A plate reader's carrier must press each 96-well plate, which has 0.7 mm of play in its nest, toward the front right corner, and free it for loading; this lever does both, 600 a year, at up to 65 °C. It turns on a shoulder 5 mm across and 8 mm long on the carrier's rim; from there the seated plate's rear left corner lies 90.4 mm left and 19.4 mm ahead (where its sides would meet; it is rounded to a radius of 3.2 mm), with its 2.4 mm high foot on a ledge 7 mm below the rim. A 4 mm spring, 48 mm left of the pivot and 4 mm above the rim, pushes forward with 4 N against a plate and 6 N when open; a fixed 4 mm steel pin, 101 mm left and 14 mm behind when the carrier is fully out, with its lower end 4 mm above the rim, opens the lever, and the doorway leaves 107 mm to the left and, at the pivot, 13 mm above the rim.

One spring has to move the plate in two directions, so the lever's nose is slanted at 45 degrees and meets the plate's corner. The nose presses with 4 x 48 / 75 = 2.6 N, or about 1.8 N each way.

The nose hangs 6.5 mm below the rim. It clears the ledge by 0.5 mm and still meets the plate's foot. Open, it stands 2.2 mm clear of a plate lying at the wrong end of its play, and a 3 mm bevel on top guides in one that comes down off centre.

At the far end a hook reaches behind the steel pin, which pulls the lever open as the carrier arrives. A drilled pocket keeps the spring in place.

Acetal slides on the carrier, pin and plate without grease. The lever is milled from plate, because the nose and the arm lie at different heights. It is 7.8 mm thick under an 8 mm shoulder, with a 5.03 mm bore, so it turns freely when the pivot is tight.

CAD program (CadQuery, mm):

```python
"""Pusher. Built about its pivot. Its slanted nose presses the plate's corner both ways."""

import cadquery as cq

CARRIER_T = 10
PIVOT = (48, 83)
PUSHER_T = 7.8
PUSHER = (*PIVOT, CARRIER_T)
PUSHER_NOSE, NOSE_BEVEL = [(-93.6, -20), (-85.5, -11.9)], 3
PUSH_SPRING, PUSH_SPRING_L = (0, 84, 14), 14


def spring_seat(place):
    """A drilled pocket for an end of the pusher's spring, in the piece that stands at place."""
    return (
        cq.Workplane("XY", origin=cq.Vector(*PUSH_SPRING) - cq.Vector(*place))
        .polyline([(0, -1.2), (2.2, 0.12), (2.2, PUSH_SPRING_L - 0.12), (0, PUSH_SPRING_L + 1.2)])
        .close()
        .revolve(360, (0, 0, 0), (0, 1, 0))
    )


lever = (
    cq.Workplane("XY")
    .polyline([(0, 4), (-86, 4), (-86, 22), (-104, 22), (-104, 16), (-96, 16), (-96, -20), *PUSHER_NOSE, (-85.5, -4), (0, -4)])
    .close()
    .extrude(PUSHER_T)
    .union(cq.Workplane("XY").circle(6).extrude(PUSHER_T))
)
for corner in ((-86, 4), (-96, 16), (-85.5, -4), (-4.5, 4), (-4.5, -4)):
    lever = lever.edges(cq.selectors.NearestToPointSelector((*corner, PUSHER_T / 2))).fillet(2.5)

nose = (
    cq.Workplane("XY")
    .polyline([(-96, -8), (-96, -20), *PUSHER_NOSE, (-85.5, -8)])
    .close()
    .extrude(-6.5)
)

# lead-in for a plate that comes down off centre
lead_in = (
    cq.Workplane(cq.Plane(origin=(*PUSHER_NOSE[0], PUSHER_T), xDir=(-1, 1, 0), normal=(1, 1, 0)))
    .polyline([(-1, -NOSE_BEVEL - 1), (NOSE_BEVEL + 1, 1), (-1, 1)])
    .close()
    .extrude(15, both=True)
)

bore = cq.Workplane("XY").circle(5.03 / 2).extrude(PUSHER_T)

result = lever.union(nose).cut(lead_in).cut(bore).cut(spring_seat(PUSHER))
```
